An operator pulls this rod by a 35 mm ball knob to work a grease pump, up to 230 N at the knob's centre, which must stand 267 mm above the mouth of the socket that holds the rod. The socket is a blind 12 mm bore, 19.5 mm deep, with an M4 x 12 countersunk screw that comes up through its floor and stands 8.5 mm into the bore; the knob has an M10 thread 18 mm deep, and its centre is 16 mm above its flat underside. The rod is handled daily in splashes and dust, a reservoir lid stands 9 mm behind its axis, and 2,000 rods are made a year.

Bending at the socket's mouth decides the steel: 230 x 267 = 61,400 N mm on a 11.92 mm rod gives 370 MPa. Mild steel would stay bent, so the rod is 42CrMo4, quenched and tempered to 34 HRC. A thicker rod would not enter the socket.

The diameter is 0.08 mm under the bore, so it slides in and the screw can draw its end onto the floor. The foot is tapped M4 for 10 mm, which clears the screw's 8.5. From the socket's mouth to the shoulder under the knob is 251 mm, and a 16 mm M10 stud with a thread relief follows. At that relief the lever is only 16 mm long, so its 7.75 mm root sees about 80 MPa.

Both ends are turned close to the collet, since the long middle would chatter. The rod is ground straight after hardening and plated against rust. It clears the lid by 3 mm.

The model, in FreeCAD:

```python
"""Lever rod."""

from math import radians, tan

import FreeCAD as App
import Part
from FreeCAD import Vector

DOWN = Vector(0, 0, -1)
POINT = tan(radians(31))  # length of a drill's point for each mm of its radius
M4 = {"d": 4, "pitch": 0.7, "core": 3.3}
M10 = {"d": 10, "pitch": 1.5, "core": 8.5}
TAP_ROOM = 2  # drilled beyond the thread of a port
ROD_D = 12
ROD_L = 251
ROD_PLAY, ROD_FOOT, ROD_TAP, ROD_TIP = 0.08, 19.5, 10, 16  # the rod's ends


def relief(thread):
    """Radius and width of the groove in which a thread runs out."""
    return thread["d"] / 2 - 0.75 * thread["pitch"], max(1.5, 1.6 * thread["pitch"])


def stud(thread, length):
    """A male thread that hangs from z = 0, with its chamfer and relief."""
    r, (root, width) = thread["d"] / 2, relief(thread)
    bevel = r - root
    neck = Part.makeCylinder(root, width, Vector(0, 0, 0), DOWN)
    shank = Part.makeCylinder(r, length - bevel - width, Vector(0, 0, -width), DOWN)
    end = Part.makeCone(r, root, bevel, Vector(0, 0, bevel - length), DOWN)
    return neck.multiFuse([shank, end]).removeSplitter()


def drilled(d, depth):
    """A hole down from z = 0 that ends in the drill's point."""
    hole = Part.makeCylinder(d / 2, depth, Vector(0, 0, 0), DOWN)
    point = Part.makeCone(d / 2, 0, POINT * d / 2, Vector(0, 0, -depth), DOWN)
    return hole.fuse(point).removeSplitter()


def port(thread, depth):
    bore = Part.makeCylinder(thread["d"] / 2, depth, Vector(0, 0, 0), DOWN)
    return drilled(thread["core"], depth + TAP_ROOM).fuse(bore).removeSplitter()


def upturned(shape, z):
    """The shape turned over about x, with its origin at height z."""
    place = App.Placement(Vector(0, 0, z), App.Rotation(Vector(1, 0, 0), 180))
    return shape.transformed(place.toMatrix())


rod = Part.makeCylinder((ROD_D - ROD_PLAY) / 2, ROD_FOOT + ROD_L, Vector(0, 0, -ROD_FOOT))
foot = [e for e in rod.Edges if abs(e.CenterOfMass.z + ROD_FOOT) < 1e-4]
rod = rod.makeChamfer(0.5, foot)
rod = rod.cut(upturned(port(M4, ROD_TAP), -ROD_FOOT))
rod = rod.fuse(upturned(stud(M10, ROD_TIP), ROD_L)).removeSplitter()

result = rod
Part.show(result)
```
